This impeller drives the port jet of a radio-steered rescue buoy. The starboard jet turns the other way.
- Datum: front face of the hub, on the axis, z aft.
- Shaft: 7.96 mm, with a flat 3.4 mm from the axis from z 2 to z 8.
- A rotor face 17 mm across bears on the front; an M6 nut and washer clamp the rear at z 20.
- Housing bore: 61.9 mm at the front, 61.4 mm at z 20. Fixed vanes begin at z 24.
- Turns clockwise seen from astern, 8000 rpm, directly on the motor: 1.2 N m rated, 2.4 N m peak.
- 13.5 l/s ahead, 130 N thrust; must also run astern.
- Sand, weed and salt water.
- 500 a year.

Three twisted blades on a hub are slow to mill but simple to cast, so I use investment casting in 316, which stands sand and salt water. Bore, both hub faces and set-screw hole are machined afterwards. The faces are cast 1 mm over and turned square to the bore, so that the nut doesn't bend the shaft.

The blades are 60 mm across, which leaves 0.7 mm to the housing at the rear. With a 17 mm hub the passage is about 2730 mm², and 13.5 l/s flows through it at 4.9 m/s. A mean pitch of 51 mm advances 6.9 m/s at 8000 rpm, so the blades meet the water at a working angle. Each wraps 105° and rises 15 mm, right-handed for clockwise drive.

Because the pump also reverses, the blades are elliptic and fine at both edges. Measured along the axis they are 3.8 mm thick at the root and 2.2 mm at the tip, thinning to 0.8 and 0.4 mm at the edges. A set screw at z 5 bears on the shaft's flat and backs up the clamped faces.

The part in FreeCAD (millimetres):

```python
"""Port impeller. hand 1 is right-handed, -1 its mirror image. The blades are elliptic foils, fine at both edges, since the pump also runs astern."""

import math
import FreeCAD as App
import Part
from FreeCAD import Vector

SHAFT_D = 8
BORE_LEAD = 0.4
IMPELLER_R = 30
IMPELLER_L = 20
IMPELLER_HUB = 8.5
IMPELLER_SCREW_Z = 5
BLADES, BLADE_START, BLADE_WRAP, BLADE_RISE, BLADE_ROOT, BLADE_TIP = 3, 10, 105, 15, (0.8, 3.8), (0.4, 2.2)  # 51 mm of pitch; thickness at the edges and in the middle
AFT = Vector(0, 1, 0)


def polar(r, angle):
    return r * math.cos(math.radians(angle)), r * math.sin(math.radians(angle))


def reamed(d, start, end):
    """A reamed bore with a lead-in at each end."""
    r, mouth = d / 2, d / 2 + BORE_LEAD
    lower = Part.makeCone(mouth, r, BORE_LEAD, Vector(0, 0, start))
    middle = Part.makeCylinder(r, end - start - 2 * BORE_LEAD, Vector(0, 0, start + BORE_LEAD))
    upper = Part.makeCone(r, mouth, BORE_LEAD, Vector(0, 0, end - BORE_LEAD))
    return middle.multiFuse([lower, upper]).removeSplitter()


def lofted(sections):
    solid = Part.makeLoft(sections, True, False, False, 8)
    if solid.Volume < 0:
        solid.reverse()
    return solid


def blade_line(t):
    """Angle and height of a blade's middle, from its leading edge (0) to its trailing edge (1)."""
    return BLADE_START + BLADE_WRAP * t, (IMPELLER_L - BLADE_RISE) / 2 + BLADE_RISE * (0.8 * t + 0.2 * t * t)


def set_screw_hole(z, r):
    return Part.makeCylinder(4 / 2, r + 1, Vector(0, 0, z), AFT)


hand = 1
bored = True

sections = []
for along, swell in (polar(1, step) for step in range(0, 181, 15)):
    angle, z = blade_line((1 - along) / 2)
    root, tip = ((edge + (middle - edge) * swell) / 2 for edge, middle in (BLADE_ROOT, BLADE_TIP))
    points = [Vector(*polar(r, angle), z + dz) for r, dz in ((IMPELLER_HUB - 1, -root), (IMPELLER_R, -tip), (IMPELLER_R, tip), (IMPELLER_HUB - 1, root))]
    sections.append(Part.makePolygon(points + points[:1]))

blade = lofted(sections)
blades = [blade.rotated(Vector(0, 0, 0), Vector(0, 0, 1), i * 360 / BLADES) for i in range(BLADES)]
impeller = Part.makeCylinder(IMPELLER_HUB, IMPELLER_L).multiFuse(blades).removeSplitter()
if hand < 0:
    impeller = impeller.mirror(Vector(0, 0, 0), Vector(1, 0, 0))
if bored:
    impeller = impeller.cut(reamed(SHAFT_D, 0, IMPELLER_L))
    impeller = impeller.cut(set_screw_hole(IMPELLER_SCREW_Z, IMPELLER_HUB))

result = impeller
Part.show(result)
```
